A sprung drive wheel of an indoor robot needs a bracket that holds its two vertical guide posts to the chassis wall; each robot has two, so 1,200 are made a year, for damp floors. With the datum where the wheel's axle meets the wall's outer face, the wall has M6 threads 64 to each side, 26.5 and 66.5 up; the 12 mm posts stand 23 outboard and 42 to each side, on shoulders 32.5 below the axle with spigots of 8.97 × 3.5, and a bridge 30 wide over their tops rests 89.5 up, held by M6 screws 74 to each side on the same line. A carrier 30 × 112 with its springs goes in from above and travels 22 down and 12 up, a shaft clamp 50 wide hangs 21 below the axle, the motor's 6 mm lead runs inboard from the shaft's end through a bay in the wall that reaches 39.5 up, the tyre's flank is 47 outboard, and the wheel can push up with 363 N.

The posts need a foot and a head in line with each other, so the part is a U of 4 mm S235, laser-cut, folded twice and powder-coated. It is 172 long, 126 high and 38 deep, which leaves 9 to the tyre.

The top is cut away over 116, so the 112 carrier drops in with 2 to spare at each end. Two ears, 28 wide, remain for the bridge. Each takes half of the 363 N on a lever of 19 from the wall: 3,450 / 75 = 46 MPa. Their 8.7 holes take pressed-in M6 nuts.

The foot and lower wall are open over 54, because the 50 mm clamp sinks below the foot's level at full droop. The same opening lets the shaft come in from below. In the wall it reaches 39.5 above the axle, as the bay behind it does, so that the motor's lead passes and moves with the wheel.

The post seats are drilled and reamed to 9 in a jig, after folding, so both posts stand parallel with 0.03 of play. They and the shoulders' seats round them are masked for the powder coat: 0.06 a side would close the holes to 8.88, and the 8.97 spigots wouldn't go in.

The part in FreeCAD (millimetres):

```python
"""Wheel channel. The posts stand in its foot; carrier and springs come in from above, between the two ears that take the bridge."""

import FreeCAD as App
import Part
from FreeCAD import Vector

SIDES = (1, -1)
CLEAR = {3: 3.4, 4: 4.5, 5: 5.5, 6: 6.6}  # clearance holes
CLINCH_HOLE = {3: 4.2, 4: 5.4, 5: 6.4, 6: 8.7}


def four(x, y, at=(0, 0)):
    """The corners of a hole pattern."""
    return [(at[0] + i * x, at[1] + j * y) for j in SIDES for i in SIDES]


def moved(points, by):
    return [(x + by[0], y + by[1]) for x, y in points]


PLATE_Z = 94
PLATE_T = 4
PLATE_TOP = PLATE_Z + PLATE_T
BEND_RELIEF = 5
LEAD_BAY_H = 28
SPINE_X = 80
TYRE_D = 173
AXLE_Z = TYRE_D / 2
SHAFT_FLATS = 14
DROOP = 22
POST_X = 103
POST_Y = 42
POST_SPIGOT = (9, 3.5)
CARRIER = (30, 112, 40)
CLAMP_GAP = 0.5
CARRIER_Z = AXLE_Z - SHAFT_FLATS / 2 + CLAMP_GAP
SPRING_SEAT = CARRIER_Z + CARRIER[2]
SPRING_L = 56
BUFFER_H = 4
POST_Z, POST_TOP = CARRIER_Z - DROOP - BUFFER_H, SPRING_SEAT + SPRING_L
CHANNEL_L, CHANNEL_W, CHANNEL_OPENING, CHANNEL_EAR = 172, 38, 54, 28
BRIDGE_SCREW_Y = 74
CHANNEL_SCREWS = four(64, 20, (0, 133))


def bent_block(x, bottom, top, r):
    """A block over the channel's length, from x to the flange ends, with its two long edges at x rounded."""
    box = Part.makeBox(CHANNEL_W - x, CHANNEL_L, top - bottom, Vector(x, -CHANNEL_L / 2, bottom))
    edges = [e for e in box.Edges if abs(e.CenterOfMass.x - x) < 0.01 and abs(e.CenterOfMass.y) < 0.01]
    return box.makeFillet(r, edges)


def window(w, h, r, z):
    """A cutter through the channel along x, centred on height z, with rounded corners."""
    box = Part.makeBox(CHANNEL_W, w, h, Vector(0, -w / 2, z - h / 2))
    edges = [e for e in box.Edges if abs(e.CenterOfMass.x - CHANNEL_W / 2) < 0.01]
    return box.makeFillet(r, edges)


CHANNEL_POSTS, CHANNEL_EARS = [[(POST_X - SPINE_X, i * y) for i in SIDES] for y in (POST_Y, BRIDGE_SCREW_Y)]

low, high = POST_Z - PLATE_T - AXLE_Z, POST_TOP - AXLE_Z

channel = bent_block(0, low, high, 2 * PLATE_T).cut(bent_block(PLATE_T, low + PLATE_T, high - PLATE_T, PLATE_T))
channel = channel.cut(window(CHANNEL_OPENING, 2 * (PLATE_TOP + LEAD_BAY_H - AXLE_Z - low), 3, low))
channel = channel.cut(window(CHANNEL_L - 2 * CHANNEL_EAR, 2 * (2 * PLATE_T + BEND_RELIEF), 3, high))

holes = [Part.makeCylinder(CLEAR[6] / 2, PLATE_T, Vector(0, y, z), Vector(1, 0, 0))
         for y, z in moved(CHANNEL_SCREWS, (0, -AXLE_Z))]
holes += [Part.makeCylinder(POST_SPIGOT[0] / 2, PLATE_T, Vector(x, y, low)) for x, y in CHANNEL_POSTS]
holes += [Part.makeCylinder(CLINCH_HOLE[6] / 2, PLATE_T, Vector(x, y, high - PLATE_T)) for x, y in CHANNEL_EARS]

result = channel.cut(holes).removeSplitter()
Part.show(result)
```
